In a helicopter's swashplate, the lower ring stands still while the upper one turns with the rotor. Servos push the lower ring up, down and aslant; a bearing passes this on.

Measured from the mast's axis and the plane of the rod-end balls (z up, y aft, x to port):

- Three servo rods end in balls at a radius of 45 mm: straight forward, and 120° to each side. Each ball is 10 mm wide and held by a radial M3 screw.
- A link that stops the ring from turning ends in a like ball at x = 0, y = 41 mm, its M3 screw along x.
- Bearing between the rings: 30 × 42 × 7 mm, from z = −2 to 5.
- The turning ring's arms sweep past at z = 6.5 mm. The rod ends on them, at a radius of 31 mm, reach down to z = 5.8 mm at full tilt.
- Each servo can push or pull 140 N. Tilt is up to 8°.
- 40 a year; the ring should be light, since the servos move it constantly.

Weight and stiffness both matter here, so I mill it from 7075 plate, 10 mm thick. Its top at z = 5 leaves 1.5 mm under the turning arms, and 0.8 mm under their rod ends at full tilt.

A 48 mm disc surrounds the bearing with 3 mm of wall. A lip below, open to 38 mm, lifts the bearing's outer ring when the servos push up. When they pull down, the fit has to hold it, so the seat is bored 0.03 mm under the bearing's size. That presses with about 4.3 MPa on 920 mm², which at a friction of 0.12 holds some 480 N, hardly more than the 3 × 140 = 420 N of all three servos. Warmed by 30 °C, the aluminium gives up 0.014 mm of the fit and nearly half the grip. The bearing must therefore also be set in retaining compound: even at 5 MPa that holds 4,600 N.

Three arms, 9 mm wide, end at a radius of 40 mm, half a ball's width short of the ball centres. At the disc's edge 140 N bends an arm by 140 × 21 = 2,900 N mm, which is 20 MPa. The fourth arm, for the link, stands 9.5 mm to one side. Its flank at x = 5 meets the ball, whose centre stays on the middle line. The corners where the arms join the disc are rounded at 3.5 mm.

CAD program (CadQuery, mm):

```python
"""Lower swash. z = 0 is the plane of its balls."""

import math

import cadquery as cq

LOWER_BALL_R = 45
BALL_HALF = 5
SERVO_AZIMUTHS = (-90, 30, 150)  # degrees from x toward y
GUIDE_BALL_R = 41
M3_PITCH = 0.5
PRESS = 0.01  # how much smaller than its bearing a seat is bored; up to three times that where the fit itself carries load


def radial(azimuth, length=1):
    a = math.radians(azimuth)
    return cq.Vector(length * math.cos(a), length * math.sin(a), 0)


def star(radius, arms, thickness):
    """A disc with arms 9 wide, each (azimuth, reach, offset to the side)."""
    body = cq.Workplane("XY").circle(radius).extrude(thickness / 2, both=True)
    for azimuth, reach, aside in arms:
        arm = (
            cq.Workplane("XY")
            .box(reach, 9, thickness, centered=(False, True, True))
            .translate((0, aside, 0))
            .rotate((0, 0, 0), (0, 0, 1), azimuth)
        )
        body = body.union(arm)
    return (
        body.edges("|Z")
        .filter(lambda e: abs(math.hypot(e.Center().x, e.Center().y) - radius) < 1e-4)
        .fillet(3.5)
    )


face = LOWER_BALL_R - BALL_HALF
lower = star(
    24,
    [(a, face, 0) for a in SERVO_AZIMUTHS] + [(90, GUIDE_BALL_R + 4.5, -BALL_HALF - 4.5)],
    10,
)

# bearing seat with a lead-in, above the through bore
lower = (
    lower.faces(">Z")
    .workplane(origin=(0, 0, 0))
    .cboreHole(38, 42 - 3 * PRESS, 7)
    .faces(">Z")
    .edges(cq.selectors.RadiusNthSelector(1))
    .chamfer(0.4)
)

# blind coarse threads, with their cores drilled three pitches deeper
for a in SERVO_AZIMUTHS:
    end = cq.Plane(origin=radial(a, face), xDir=(0, 0, 1), normal=radial(a))
    lower = lower.copyWorkplane(cq.Workplane(end)).cboreHole(3 - M3_PITCH, 3, 7, depth=7 + 3 * M3_PITCH)

lower = lower.copyWorkplane(
    cq.Workplane("YZ", origin=(BALL_HALF + 9, GUIDE_BALL_R, 0))
).hole(3, 9)

result = lower
```
